A glue dispenser's belt conveyor stands on two trestles with two uprights each. Please design the upright; we need 48 a year. Heights count from its lower end.

- At 0 it stands on a crossbar 60 mm wide, whose top has two slots 30 mm apart, running across the belt.
- At 600 mm it carries a conveyor rail 30 mm wide, with one slot along the middle of its underside.
- Both bars' slots have a 6.2 mm mouth, 3 mm lips and 16.3 mm of width behind them. In line with the upright, each bar has two 5.5 mm holes for a hex key right through its height, 30 mm apart along the belt.
- At 500 mm a tie, 60 mm wide and 30 mm high, butts on the inner face. Two M6 button heads, 30 mm apart, stand out of its end and must be caught and tightened here.
- One upright also carries an emergency stop on its outer face at about 547 mm, on two screws 30 mm apart across the face and 82 mm apart in height, the lower one at about 506 mm.

The machine weighs up to 90 kg and carries 10 kg. On an uneven floor two uprights may bear it all: 100 × 9.81 / 2 = 491 N each. It works indoors, near water-based glue.

The upright has to join three bars and take an emergency stop, while its load is small. I chose 30 × 60 mm slotted profile in 6063-T6, sawn square to 600 mm, drilled, tapped and anodised. About 600 mm² of metal remains at the drilled section, so 491 N gives 491 / 600 = 0.8 MPa.

The two cores lie 30 mm apart and are tapped M6, 20 mm deep, at both ends. Their screws' heads sit in the crossbar's two slots below, and one behind the other in the rail's single slot above. A hex key reaches them through the bars' own holes. An M6 × 20 screw loses 3 mm in the lip and puts 17 mm into the core.

The tie's screw heads slide into the upright's own slots. At 500 mm two 5.5 mm holes run right through the 30 mm thickness, so a 4 mm hex key, 4.6 mm over its corners, reaches them. The outer slots take the emergency stop at any height without further drilling. At 547 mm its lower lug and slot nut cover one of the two key holes, so the tie is tightened before the stop goes on; to retighten it, unscrew the stop and slide that nut aside.

The part in build123d (millimetres):

```python
"""Leg."""

from build123d import *

GRID = 30
PROFILE_R = 2
SLOT_MOUTH, SLOT_LIP, SLOT_WIDE, SLOT_SHOULDER, SLOT_FLOOR = 6.2, 3, 16.3, 5.4, 9.75
CORE_D, CORE_TAP, CORNER_VOID, WEB = 5, 20, 3.5, 2
KEY_HOLE = 5.5  # lets a hex key through to a screw head that lies in the slot
FOOT_BAR_Z = 113
LEG_Z, LEG_L = FOOT_BAR_Z + GRID / 2, 600
TIE_Z = 628
Y = Vector(0, 1, 0)
Z = Vector(0, 0, 1)
SIDES = (-1, 1)
BASE = (Align.CENTER, Align.CENTER, Align.MIN)


def rod(d, start, way, length, mode=Mode.ADD):
    with Locations(Plane(start, z_dir=way)):
        Cylinder(d / 2, length, align=BASE, mode=mode)


def bore(d, start, way, depth):
    rod(d, start, way, depth, Mode.SUBTRACT)


def about(size):
    return -size / 2, size / 2


def grid(dx, dy):
    return [(a * dx / 2, b * dy / 2) for a in SIDES for b in SIDES]


def profile_section(cores, width):
    """One cell, or two along x, each round a core hole: a slot in every outer face, and a hollow between the cells."""
    half, face = width / 2, GRID / 2
    floor = SLOT_WIDE / 2 - SLOT_FLOOR + SLOT_SHOULDER
    flank = [(floor, -SLOT_FLOOR), (SLOT_WIDE / 2, -SLOT_SHOULDER), (SLOT_WIDE / 2, -SLOT_LIP), (SLOT_MOUTH / 2, -SLOT_LIP), (SLOT_MOUTH / 2, 1)]
    with BuildSketch() as section:
        RectangleRounded(2 * half, GRID, PROFILE_R)
        with Locations(*[Location((x, s * face), 90 - 90 * s) for x in cores for s in SIDES], *[Location((s * half, 0), -90 * s) for s in SIDES]):
            Polygon(*flank, *[(-x, y) for x, y in flank[::-1]], align=None, mode=Mode.SUBTRACT)
        with Locations(*grid(2 * (half - CORNER_VOID), GRID - 2 * CORNER_VOID)):
            Circle(CORNER_VOID / 2, mode=Mode.SUBTRACT)
        with Locations(*[(x, 0) for x in cores]):
            Circle(CORE_D / 2, mode=Mode.SUBTRACT)
        if len(cores) == 2:
            neck, belly = max(cores) - SLOT_WIDE / 2 - WEB, max(cores) - face + SLOT_FLOOR
            quarter = [(belly, floor), (neck, floor + belly - neck), (neck, face - WEB)]
            right = [(x, -y) for x, y in quarter[::-1]] + quarter
            Polygon(*right, *[(-x, -y) for x, y in right], align=None, mode=Mode.SUBTRACT)
    return section.sketch


WIDE = (about(GRID), 2 * GRID)


def tap_ends(kind, length, ends=(0, 1)):
    for x in kind[0]:
        for end in ends:
            bore(6, (x, 0, end * length), -Z if end else Z, CORE_TAP)


def key_holes(z):
    for x in WIDE[0]:
        bore(KEY_HOLE, (x, -GRID / 2, z), Y, GRID)


with BuildPart() as leg:
    extrude(profile_section(*WIDE), LEG_L)
    tap_ends(WIDE, LEG_L)
    key_holes(TIE_Z - LEG_Z)

result = leg.part
```
